- Closes the upright gaps behind the doors of a laser machine against stray light and fumes.
- It sits on the door's inner face, which is flat painted sheet.
- Four of the five shut on a steel flange 10 mm wide and 554 mm long. The fifth shuts on the 1.5 mm edge of a strip of about the same length.
- Gap between door and steel when shut: 4 mm, uneven by up to 1 mm.
- A front door is held by small magnets. The seals round it that meet flanges, some 1090 mm long in total, may push back with 15 N at most.
- Opened many times a day; indoors.
- 1500 a year.

The front doors are held only by magnets, so softness matters more than anything else: 15 N over 10 900 mm² is 1.4 kPa. That calls for a soft open-cell foam; solid rubber would push the door open.

I take a strip 6 mm thick for the 4 mm gap. It is squeezed by a third, and where the gap grows to 5 mm it still touches with 1 mm in hand. The strip is as wide as the flange, 10 mm, which also leaves room for the narrow edge to land off centre.

It comes as self-adhesive strip and is simply cut to 554 mm, so it needs no tool and can be replaced in minutes. The push of the chosen grade is to be tested on a door.

The part in CadQuery (millimetres):

```python
"""Jamb seal."""

import cadquery as cq

DOORWAY_Z = (188, 742)
SEAL_W = 10
SEAL_T = 6

length = DOORWAY_Z[1] - DOORWAY_Z[0]
wide = SEAL_W
thick = SEAL_T

strip = cq.Workplane("XY", origin=(0, 0, -thick)).box(length, wide, thick, centered=(True, False, False))

result = strip
```
